- Closes the balancing groove on a fan's hub and gives the hub a clean face.
- The hub's top is flat out to a diameter of 33.2 mm, then rounds off. The groove runs from 23 to 29 mm diameter and holds putty.
- Turns at 3,000 rpm on a rotor that weighs more than 10 g and is balanced to G6.3 before the label goes on.
- Inlet air up to 55 °C.
- Placed by hand, two on every card: 20,000 a year.

The label has to stick on both sides of the groove and must not upset a finished balance. At 33 mm diameter it has a 2 mm band of flat hub outside the groove to hold on to, and it stops just short of the rounded edge, where it could start to peel.

I use self-adhesive PET film, 0.2 mm thick, die-cut on its liner. It weighs π × 16.5² × 0.2 × 0.00138 = 0.24 g. Placed 0.3 mm off centre, it adds 0.07 g·mm. G6.3 at this speed allows 0.02 mm × 10 g = 0.2 g·mm for the bare rotor alone, so placing by eye against the hub's edge is good enough. A plain disc has no direction to get wrong.

The part in OpenSCAD (millimetres):

```openscad
// Hub label.

$fn = 96;

LABEL_D = 33;
LABEL_T = 0.2;

cylinder(d = LABEL_D, h = LABEL_T);
```
